The bridge over a wafer polisher's pad stands on two uprights, each joining a steel foot plate to the underside of a steel beam, in a chamber with slurry mist of pH 2 to 11. Measured up from the deck, the foot's top is at 20 mm and the beam's underside at 418 mm; the foot is 230 mm along the beam and 150 mm across it, with 18 mm screw heads 97 mm along and 60 mm across from its centre, and the beam's underside has a flat 118 mm wide between rounded corners. Polishing pushes the beam up with 3.4 kN, 380 mm in front of the uprights, and friction adds up to 1.7 kN forwards or backwards at 120 mm above the deck; either upright alone should carry this and lean far less than the 1° that the polishing head can follow, and 50 are needed a year.

Bending decides the section. At the top, one upright may see 3.4 × 0.38 + 1.7 × 0.298 = 1.8 kN m. I use standard S235 hollow section, 150 × 100 × 6 mm, sawn to 398 mm, welded at both ends and painted with the bridge. A depth of 110 mm would also fit under the beam, but is not a stock size.

The 150 mm walls face front and back, where they work as flanges. The 100 mm depth lands on the beam's 118 mm flat, clear of its rounded corners. Along the beam, 150 mm leaves 13 mm between the tube and the screw heads on the foot, room for the weld.

With a section modulus of 89 cm³ the bending stress is 20 MPa. Stiffness matters more: the press force's 1.3 kN m leans the upright by 1.3 × 10⁶ × 398 / (210,000 × 4.4 × 10⁶) = 0.6 mrad, against the 17 mrad that the head can follow.

The welds close the tube, so an 8 mm hole halfway up the rear wall lets heated air out. Left open, it would let slurry mist in to rust the bare inside, so it is welded shut once the tube has cooled, before painting.

The part in CadQuery (millimetres):

```python
"""Column, about its middle, which stands 219 mm above the deck; x runs along the beam, y to the rear."""

import cadquery as cq

DECK_Z = 960
HEAD_LINE_Y = 560
LOAD_X = -475
PAD_TOP = 120
LIFT, LANDING = 200, 2  # the polishing head's stroke, and how far below the pad's top it would end
HEAD_AT = (LOAD_X, HEAD_LINE_Y, DECK_Z + PAD_TOP - LANDING + LIFT)  # the polishing head, parked and raised
BRIDGE_Z = HEAD_AT[2] + 250
BEAM = (300, 150, 8)
COLUMN = (150, 100, 6)  # a stock section
COLUMN_FOOT = (230, 150, 20)


def length(ends):
    return ends[1] - ends[0]


def box_section(wide, high, wall, long, corner=None):
    """Rectangular hollow section along z, about its middle."""
    corner = corner or 2 * wall
    outer = cq.Workplane("XY").box(wide, high, long).edges("|Z").fillet(corner)
    inner = (
        cq.Workplane("XY")
        .box(wide - 2 * wall, high - 2 * wall, long)
        .edges("|Z")
        .fillet(corner - wall)
    )
    return outer.cut(inner)


COLUMN_Z = (DECK_Z + COLUMN_FOOT[2], BRIDGE_Z - BEAM[0] / 2)

vent = cq.Workplane("XZ").circle(8 / 2).extrude(-COLUMN[1])  # vent for welding, then welded shut
column = box_section(*COLUMN, length(COLUMN_Z)).cut(vent)

result = column
```
